A small signal socket is screwed onto the cover of a servo motor, and water must not get in beneath it. Design the seal. Datum: the socket's centre, x across and y along.

- The seal lies between two flat faces. Hard stops hold them 1.2 apart.
- A rim on the socket limits the room to 16.2 by 12.6.
- In the middle, a spigot of 7.5 by 5.5 passes through a window of 7.6 by 5.6 with R1.5 corners.
- Two M2 screws pass at (-5.8, 1.2) and (5.8, 3.4). Water can also creep along them, so each needs its own closed land.
- IP65; the cover reaches about 98 °C, with traces of machine oil.

30,000 are needed each year.

The traces of oil point to nitrile rubber, compression moulded. Its limit of about 100 °C leaves hardly any margin here, so the temperature needs confirming on samples.

The gasket is flat and 1.5 thick. The stops close it to 1.2, a squeeze of 20%, however hard the screws are tightened.

One sheet seals the window and both screws. Its opening matches the window at 7.6 by 5.6, and the screw holes are 2.2. The outline is 15.5 by 9.7, moved 0.5 along y toward the higher screw. Its R1.9 corner runs almost concentric with that screw's hole, which leaves about 0.85 of rubber outside it; at least 0.9 remains between the holes and the window. The outline stays at least 0.35 inside the socket's rim, so the squeezed rubber has somewhere to go.

The part in build123d (millimetres):

```python
"""Encoder gasket."""

import functools
from build123d import *

JACKS = [(-5.8, 1.2), (5.8, 3.4)]
GASKET = (15.5, 9.7, 1.9)
GASKET_AHEAD = 0.5
GASKET_T = 1.5
PORT_WINDOW = (7.6, 5.6, 1.5)


@functools.cache
def make_encoder_gasket():
    with BuildPart() as gasket:
        with BuildSketch():
            with Locations((0, GASKET_AHEAD)):
                RectangleRounded(*GASKET)
            RectangleRounded(*PORT_WINDOW, mode=Mode.SUBTRACT)
            with Locations(*JACKS):
                Circle(1.1, mode=Mode.SUBTRACT)
        extrude(amount=GASKET_T)
    return gasket.part


result = make_encoder_gasket()
```
